On a welding robot's turret, a 28 mm cable conduit and an 18 mm welding cable each start a loop to the moving arm, and both need a firm clip there. The turret offers a flat upright pad with two M8 threads, 38 mm apart on a level line; take their midpoint as datum. The conduit's clip screw, M6, belongs 173 mm behind and 32 above it, and 39 mm inward of the pad's face, on a surface turned 30 degrees to the rear; there the conduit rises forward at 14 degrees. The welding cable's M6 screw belongs 92 mm ahead and 86 above, on a surface parallel to the pad, and that cable runs upright. Each clip has a tab that needs a 3.5 mm hole 8.5 mm from its screw, on the side away from the cable; the conduit lies below its screw, the welding cable ahead of its own. Allow 100 N of cable pull in any direction. Yearly need: 300.

Both clips can sit on one plate if its rear end is bent, so this is a laser-cut S235 blank with a single 30 degree bend, powder coated. At 6 mm, the plate gives the M6 clip screws six turns of thread and needs no nuts.

The rear wing is 66 mm high. With 100 N at the conduit's clip, 87 mm from the bend, the stress there is 8700 / (66 × 6² / 6) = 22 MPa. The plate stays 66 mm high past the bend, up to 126 mm from the clip screw, and a pull square to that lever gives more there: 12600 / 396 = 32 MPa, still far below the steel's yield point of 235 MPa. The inner bend radius is 8 mm, more than the thickness, so the steel does not crack.

The front part rises as a broad arm to the welding cable's clip. Its inner corners are rounded with 16 and 20 mm. Each tab hole lies square to its cable, so the clip cannot turn when the cable tugs.

The model, in FreeCAD:

```python
"""Conduit bracket, in the turret's frame: x forward, y inward from the pad, z up. The midpoint of the pad's two threads, on its face, is at (30, -168, 222)."""

import math
import FreeCAD as App
import Part
from FreeCAD import Vector


def polar(radius, angle, centre=(0, 0)):
    return centre[0] + radius * math.cos(math.radians(angle)), centre[1] + radius * math.sin(math.radians(angle))


CLEAR = {3: 3.4, 4: 4.5, 5: 5.5, 6: 6.6, 8: 9.0, 10: 11.0, 16: 18.0}
CLIP_TAB = 8.5
CLIP_TAB_D = 3.5
SIDE_PAD_Y, SIDE_PAD_Z = 168, 222
CONDUIT_FOOT = (-5, 65)  # x from and to
TURRET_PAD_TAPS = [(CONDUIT_FOOT[0] + 16, SIDE_PAD_Z), (CONDUIT_FOOT[1] - 16, SIDE_PAD_Z)]
CONDUIT_BRACKET_T = 6
CONDUIT_BRACKET_Y = -SIDE_PAD_Y - CONDUIT_BRACKET_T
WING_X, WING_END, WING_BEND, WING_ANGLE = -61, -164, 8, 30  # a wing, bent in round the turret, holds the conduit far enough from the arm's shoulder joint for a wide loop
WING_Z = (206, 272)  # z from and to
CONDUIT_BRACKET = [(WING_END + 8, 214, 8), (CONDUIT_FOOT[1] - 8, 214, 8), (86, 272, -16), (128, 300, 10), (124, 356, 12), (CONDUIT_FOOT[0] + 10, 330, 10), (CONDUIT_FOOT[0] - 20, 292, -20), (WING_END + 8, 264, 8)]
HARNESS_RISE = 14  # the conduit leaves its clip at this angle
BRACKET_CLIP_AT = [((-148, 254), HARNESS_RISE - 90), ((122, 308), 0)]  # screw and turn of the conduit's clip, on the wing, and of the welding cable's


def arcs(outline):
    """For each circle of an outline: where the band meets it, passes it and leaves it."""
    normals = [math.degrees(math.atan2(b[1] - a[1], b[0] - a[0]) - math.acos((a[2] - b[2]) / math.dist(a[:2], b[:2]))) for a, b in zip(outline, outline[1:] + outline[:1])]
    found = []
    for k, (u, v, r) in enumerate(outline):
        sweep = (normals[k] - normals[k - 1]) % 360 - (360 if r < 0 else 0)
        found.append([polar(r, normals[k - 1] + sweep * share, (u, v)) for share in (0, 0.5, 1)])
    return found


def band(y, outline):
    """The face inside an outline."""
    corners = [[Vector(u, y, v) for u, v in corner] for corner in arcs(outline)]
    edges = []
    for a, b in zip(corners, corners[1:] + corners[:1]):
        edges.append(Part.Arc(*a).toShape())
        edges.append(Part.LineSegment(a[2], b[0]).toShape())
    return Part.Face(Part.Wire(edges))


def hole(d, at):
    return Part.makeCylinder(d / 2, CONDUIT_BRACKET_T + 2, Vector(at[0], -SIDE_PAD_Y + 1, at[1]), Vector(0, -1, 0))


# The flat blank, with its holes
holes = [hole(CLEAR[8], at) for at in TURRET_PAD_TAPS]
for screw, turn in BRACKET_CLIP_AT:
    holes += [hole(6, screw), hole(CLIP_TAB_D, polar(-CLIP_TAB, turn, screw))]
blank = band(-SIDE_PAD_Y, CONDUIT_BRACKET).extrude(Vector(0, -CONDUIT_BRACKET_T, 0)).cut(holes)

# The wing is parted from the blank and joined to it again by the bend
wing_side = Part.makeBox(200, 40, 400, Vector(WING_X - 200, CONDUIT_BRACKET_Y - 10, 0))
wing = blank.common(wing_side)
foot = blank.cut(wing_side)

bend_centre, bend_axis = Vector(WING_X, WING_BEND - SIDE_PAD_Y, 0), Vector(0, 0, -1)
section = Part.Face(Part.makePolygon([
    Vector(WING_X, CONDUIT_BRACKET_Y, WING_Z[0]),
    Vector(WING_X, -SIDE_PAD_Y, WING_Z[0]),
    Vector(WING_X, -SIDE_PAD_Y, WING_Z[1]),
    Vector(WING_X, CONDUIT_BRACKET_Y, WING_Z[1]),
    Vector(WING_X, CONDUIT_BRACKET_Y, WING_Z[0]),
]))
bend = section.revolve(bend_centre, bend_axis, WING_ANGLE)
wing.rotate(bend_centre, bend_axis, WING_ANGLE)

result = foot.multiFuse([bend, wing]).removeSplitter()
Part.show(result)
```
